Rain must not run into the open end of a drone's arm tube, and this cover closes it. It sits on the end of a painted aluminium casting, over a 52 mm round hole, left as cast, with at least 15 mm of free depth. Measured from the hole's centre, the end face is 64 mm wide with rounded edges, and reaches 43 mm down and 51 mm up. It falls back by 1° above and below the middle. Nothing pulls on the cover, but it meets rotor wash, vibration and knocks in handling, and it never needs to come off. 8,000 are needed a year.

With no load to carry and 8,000 a year to make, this is a small moulding in PA6-GF30, which takes knocks.

A ring-shaped spigot, 51.5 mm across at the face and 7 mm deep, centres it in the 52 mm hole and gives the adhesive a wall to hold. The cast hole may come out 0.2 mm small, paint can take another 0.1 mm, and the spigot may be 0.15 mm large, 0.45 mm in all. With only 0.1 mm of play the two could overlap by 0.35 mm, and the cover would jam before it seats. The spigot therefore has 0.5 mm of play, of which 0.05 mm is left at worst; adhesive fills the gap. No screw is needed, since the cover stays on for good. The spigot's wall is about 2 mm, like the rest. The plastic is thicker where it meets the face, so a faint sunken ring may show outside, which harms neither the seal nor the strength.

The face is a six-sided pad, 62 mm wide and 81 mm high, which stays within the casting's height. It stands 7 mm proud, with sides that slope by 18° so that straps and hands slide off. Because the casting falls back by 1°, the pad's upper and lower tips stand 0.7 mm clear, and adhesive fills that gap.

CAD program (build123d, mm):

```python
"""Mount cap."""

import math
from build123d import *

MOUNT_PLUG, PLUG_PLAY = 52, 0.5  # the cast hole, and the spigot's play in it at the face, for scatter and paint


def tan(degrees):
    return math.tan(math.radians(degrees))


def corners(points, r=0):
    """Each corner of an outline, anticlockwise: its point, radius, and the ways in and out."""
    spots = [(Vector(p[0], p[1]), p[2] if len(p) > 2 else r) for p in points]
    if sum(a.cross(b).Z for (a, _), (b, _) in zip(spots, spots[1:] + spots[:1])) < 0:
        spots.reverse()
    return [(b, radius, (b - a).normalized(), (c - b).normalized()) for (a, _), (b, radius), (c, _) in zip(spots[-1:] + spots, spots, spots[1:] + spots[:1])]


def inset(points, by, r=0):
    out = []
    for p, radius, u, v in corners(points, r):
        q = p + Vector(-u.Y - v.Y, u.X + v.X) * (by / (1 + u.dot(v)))
        out.append((q.X, q.Y, radius and max(radius - math.copysign(1, u.cross(v).Z) * by, 0.3)))
    return out


def sketch(points, r=0, z=0):
    """A polygon with rounded corners, at height z."""
    arcs = []
    for p, radius, u, v in corners(points, r):
        half, p = math.radians(u.get_angle(v)) / 2, p + Vector(0, 0, z)
        back = radius * math.tan(half)
        arcs.append((p - u * back, p + (v - u).normalized() * (radius / math.cos(half) - radius), p + v * back) if radius else (p, None, p))
    edges = []
    for (a, m, b), (c, _, _) in zip(arcs, arcs[1:] + arcs[:1]):
        edges += [Edge.make_three_point_arc(a, m, b)] if m is not None else []
        edges += [Edge.make_line(b, c)] if (c - b).length > 1e-6 else []
    return Face(Wire(edges))


def lofted(*faces, ruled=True):
    with BuildPart() as p:
        loft(list(faces), ruled=ruled)
    return p.part.solid()


def prism(points, z0, z1, r=0, draft=0):
    """An outline extruded from z0 to z1, narrowing by the draft."""
    if draft:
        return lofted(sketch(points, r, z0), sketch(inset(points, abs(z1 - z0) * tan(draft), r), 0, z1))
    with BuildPart() as p:
        extrude(sketch(points, r, min(z0, z1)), abs(z1 - z0), dir=(0, 0, 1))
    return p.part.solid()


def turned(profile, x=0, y=0):
    """A profile of (radius, z) revolved about an upright axis."""
    with BuildPart() as p:
        revolve(Plane.XZ * sketch(profile), Axis.Z)
    return Pos(x, y) * p.part.solid()


def cut(*solids):
    add(list(solids), mode=Mode.SUBTRACT)


MOUNT_CAP = [(0, -41), (31, -27), (31, 27), (0, 41), (-31, 27), (-31, -27)]


def mount_cap_room():
    return prism(inset(MOUNT_CAP, 2, 5), 0, 5, 0, 15)


def landed(points, high, r, slope):
    """A pad with an upright land at its foot and sloping sides above."""
    return lofted(sketch(points, r), sketch(inset(points, 0.03, r), 0, 1.2), sketch(inset(points, (high - 1.2) * tan(slope), r), 0, high))


with BuildPart() as p:
    add(landed(MOUNT_CAP, 7, 5, 18))
    cut(mount_cap_room())
    r = (MOUNT_PLUG - PLUG_PLAY) / 2
    add(turned([(r - 2.05, 6), (r + 0.05, 6), (r - 0.07, -7), (r - 1.85, -7)]))

result = p.part
```
